End frame of a stepper motor, between stator and encoder cover. Origin: axis, cover-side face; z toward the stator.

- Stator: 56.6 square with recessed corners, stands at z = 12, centring bore 52.5 H7 × 1.8. Its air gap is 0.1 mm, so the bearing's seat must be coaxial within 0.02 with the register that enters this bore.
- Coils reach down to z = 7, within 49 mm diameter.
- Bearing 26 × 8, sliding, from z = 3 to 11, on a 1.7 mm spring washer pressing 33 N. A 9 mm shaft tail passes through.
- Four M3 tie screws at (±15, ±24.3), put in from the cover's side; their heads may not stand out past z = 0.
- Cover: four M3 screws on a 48 mm circle at 45°, 4.5 mm in; pegs 2.4 × 2 at (8, ±25).
- Circuit board at z = −4, M2.5 screws at (0, ±18.5).
- Terminal post 3 × 16.5 passes at x = −19.3.
- Cable hood on the +x side: M2.5 screws at y = ±12, z = 3.8 and 10.1, 4 mm in.
- 1,000 a year.

The 0.1 mm air gap rules this part. Register and bearing seat are milled from one zero in one clamping, so they stay true to each other within 0.02. The register is held to js7 and the seat to H6; with the play of both fits, the bearing sits at most 0.05 off the stator's axis, half the gap. The material is 6061-T6, painted with the fits masked.

The register is 52.49 mm across and 1.5 high. Inside it a 50 mm room, cut down to z = 6, clears the coils by 1 mm below. The bearing sits in a 31 mm boss in the middle, 11 mm high, so its seat holds nearly the ring's full width. A floor of 1.3 mm carries the spring washer, with a 16.5 mm hole for the shaft.

The 6 mm floor holds the cover's M3 threads, which run out into the coil room. Two posts, 6 mm across and 4 high, hold the board off the face. A 5 × 19 mm slot passes the terminal post. The tie screws' heads lie in counterbores 4.2 mm deep, so the cover sits flat.

The model, in build123d:

```python
"""Rear bell. Its face toward the cover lies on z = 0."""

import math
from build123d import *

EDGE = 0.3  # broken edge
LEAD = 0.5  # lead-in chamfer
CENTRING_PLAY = 0.01  # off the register's diameter, for its fit in the stator
PITCH = {2.5: 0.45, 3: 0.5, 4: 0.7, 5: 0.8, 6: 1, 8: 1.25}  # ISO coarse threads
TAP_DRILL = {2.5: 2.05, 3: 2.5, 4: 3.3, 5: 4.2, 6: 5, 8: 6.8}
CLEARANCE = {2.5: 2.9, 3: 3.4, 4: 4.5, 5: 5.5, 6: 6.6}  # ISO 273 medium
DRILL_POINT = 140
TAP_LEAD = 2.5  # pitches at a tap's tip that cut no full thread
SCREW_OVER = 0.5  # tolerance on a screw's length
TAP_PAST = {m: round(TAP_LEAD * pitch + SCREW_OVER, 1) for m, pitch in PITCH.items()}  # a blind thread, beyond its screw's tip
MOTOR_SIDE = 56.6
RECESS_AT = 19  # walls of the corner recesses, from the axis
RECESS_R = 4.6
RIB_R = 1.2
REAR_BELL_H = 12
REGISTER_D = 52.5  # H7 in the stator; centres the bell on it
REGISTER_H = 1.5
COIL_ROOM_D, COIL_ROOM_H = 50, 6  # its depth is from the stator's face
BEARING_BOSS_D = 31
BEARING_BOSS_H = 11
BEARING_D = 26
SHOULDER_HOLE_D = 16.5  # clears the bearing's inner ring
REAR_FLOOR = 1.3
TIE_M = 3
TIE_X, TIE_Y = 15, 24.3
TIE_SEAT_D = 6
TIE_SEAT = 4.2
TERMINAL_X = -19.3  # carries the ends of both phases through the rear bell to the board
TERMINAL_SLOT_W, TERMINAL_SLOT_L = 5, 19
BOARD_T = 1.6
BOARD_M, BOARD_SCREW_L = 2.5, 6
BOARD_SCREW_Y = 18.5
BOARD_POST_D, BOARD_POST_H = 6, 4
BOARD_THREAD = BOARD_SCREW_L - BOARD_T + TAP_PAST[BOARD_M]
COVER_M = 3
COVER_SCREW_PCD = 48
COVER_THREAD = REAR_BELL_H - COIL_ROOM_H + 2 * PITCH[COVER_M]  # runs out into the coil room
PEG_X, PEG_Y = 8, 25
PEG_HOLE_D, PEG_HOLE = 2.7, 3
HOOD_M = 2.5
HOOD_SCREW_L = 10
HOOD_SCREW_Y, HOOD_SCREW_ZS = 12, (3.8, 10.1)
HOOD_SEAT = 6  # from the motor's side
HOOD_THREAD = HOOD_SCREW_L - HOOD_SEAT + TAP_PAST[HOOD_M]
HOOD_THROUGH = 8  # the upper threads run out into the coil room
UP = (Align.CENTER, Align.CENTER, Align.MIN)
DOWN = (Align.CENTER, Align.CENTER, Align.MAX)


def ring_of(pcd, count, first=0):
    """Evenly spaced places on a circle, as (x, y)."""
    angles = [math.radians(first + 360 * k / count) for k in range(count)]
    return [(pcd / 2 * math.cos(a), pcd / 2 * math.sin(a)) for a in angles]


COVER_PLACES = ring_of(COVER_SCREW_PCD, 4, 45)
TIE_PLACES = [(TIE_X, TIE_Y), (-TIE_X, TIE_Y), (-TIE_X, -TIE_Y), (TIE_X, -TIE_Y)]
BOARD_PLACES = [(0, BOARD_SCREW_Y), (0, -BOARD_SCREW_Y)]
PEG_PLACES = [(PEG_X, PEG_Y), (PEG_X, -PEG_Y)]


def half_section(*corners):
    """Half section of a round piece. A corner is (diameter, height), with its chamfer as a third size."""
    with BuildSketch() as section:
        Polygon(*[(c[0] / 2, c[1]) for c in corners], align=None)
        for d, z, size in (c for c in corners if len(c) == 3):
            chamfer(section.vertices().sort_by_distance((d / 2, z, 0))[0], size)
    return Plane.XZ * section.sketch


def drill_depth(m, thread):
    """Depth of the tap drill's full diameter under a blind thread."""
    return thread + 1.6 * PITCH[m]


def drill_tip(d):
    return d / 2 / math.tan(math.radians(DRILL_POINT / 2))


def blind_hole(d, depth):
    """A drilled hole with its point, down from the origin."""
    with BuildPart() as hole:
        revolve(half_section((0, 0), (d, 0), (d, -depth), (0, -depth - drill_tip(d))), Axis.Z)
    return hole.part


def tapped_hole(m, thread, flat=False):
    """A blind thread with its drilled hole, down from the origin; flat where a drill's point has no room."""
    core, depth = TAP_DRILL[m], drill_depth(m, thread)
    tip = 0 if flat else drill_tip(core)
    with BuildPart() as hole:
        revolve(half_section((0, 0), (m, 0), (m, -thread), (core, -thread), (core, -depth), (0, -depth - tip)), Axis.Z)
    return hole.part


def from_below(places, z):
    return [Location((x, y, z), (180, 0, 0)) for x, y in places]


def motor_outline(side=MOTOR_SIDE, recess_at=RECESS_AT, recess_r=RECESS_R, rib_r=RIB_R):
    """The motor's square, with a recess for a screw head in each corner."""
    with BuildSketch() as outline:
        Rectangle(side, side)
        with GridLocations(2 * recess_at + side, 2 * recess_at + side, 2, 2):
            RectangleRounded(side, side, recess_r, mode=Mode.SUBTRACT)
        fillet([v for v in outline.vertices() if max(abs(v.X), abs(v.Y)) > side / 2 - 0.01], rib_r)
    return outline.sketch


def hood_screws(x, heights=HOOD_SCREW_ZS):
    return [Location((x, side * HOOD_SCREW_Y, z), (0, 90, 0)) for z in heights for side in (1, -1)]


outline, register, top = motor_outline(), REGISTER_D - CENTRING_PLAY, REAR_BELL_H + REGISTER_H
board_thread, hood_thread, peg_hole = tapped_hole(BOARD_M, BOARD_THREAD), tapped_hole(HOOD_M, HOOD_THREAD), blind_hole(PEG_HOLE_D, PEG_HOLE)
cover_thread = tapped_hole(COVER_M, COVER_THREAD)
with BuildPart() as bell:
    extrude(outline, amount=REAR_BELL_H)
    revolve(half_section((0, REAR_BELL_H), (register, REAR_BELL_H), (register, top, EDGE), (0, top)), Axis.Z)
    with Locations((0, 0, top)):
        Hole(COIL_ROOM_D / 2, REGISTER_H + COIL_ROOM_H)
    with BuildSketch():
        with Locations((TERMINAL_X, 0)):
            SlotOverall(TERMINAL_SLOT_L, TERMINAL_SLOT_W, rotation=90)
    extrude(amount=REAR_BELL_H - COIL_ROOM_H, mode=Mode.SUBTRACT)
    Cylinder(BEARING_BOSS_D / 2, BEARING_BOSS_H, align=UP)
    with Locations((0, 0, BEARING_BOSS_H)):
        CounterSinkHole(BEARING_D / 2, BEARING_D / 2 + LEAD, counter_sink_angle=90, depth=BEARING_BOSS_H - REAR_FLOOR)
        Hole(SHOULDER_HOLE_D / 2)
    with Locations(*BOARD_PLACES):
        Cylinder(BOARD_POST_D / 2, BOARD_POST_H, align=DOWN)
    with Locations(*from_below(TIE_PLACES, 0)):
        CounterBoreHole(CLEARANCE[TIE_M] / 2, TIE_SEAT_D / 2, TIE_SEAT)
    with Locations(*from_below(BOARD_PLACES, -BOARD_POST_H)):
        add(board_thread, mode=Mode.SUBTRACT)
    with Locations(*from_below(COVER_PLACES, 0)):
        add(cover_thread, mode=Mode.SUBTRACT)
    with Locations(*from_below(PEG_PLACES, 0)):
        add(peg_hole, mode=Mode.SUBTRACT)
    with Locations(*hood_screws(MOTOR_SIDE / 2, HOOD_SCREW_ZS[:1])):
        add(hood_thread, mode=Mode.SUBTRACT)
    with Locations(*hood_screws(MOTOR_SIDE / 2, HOOD_SCREW_ZS[1:])):
        Hole(HOOD_M / 2, HOOD_THROUGH)

result = bell.part
```
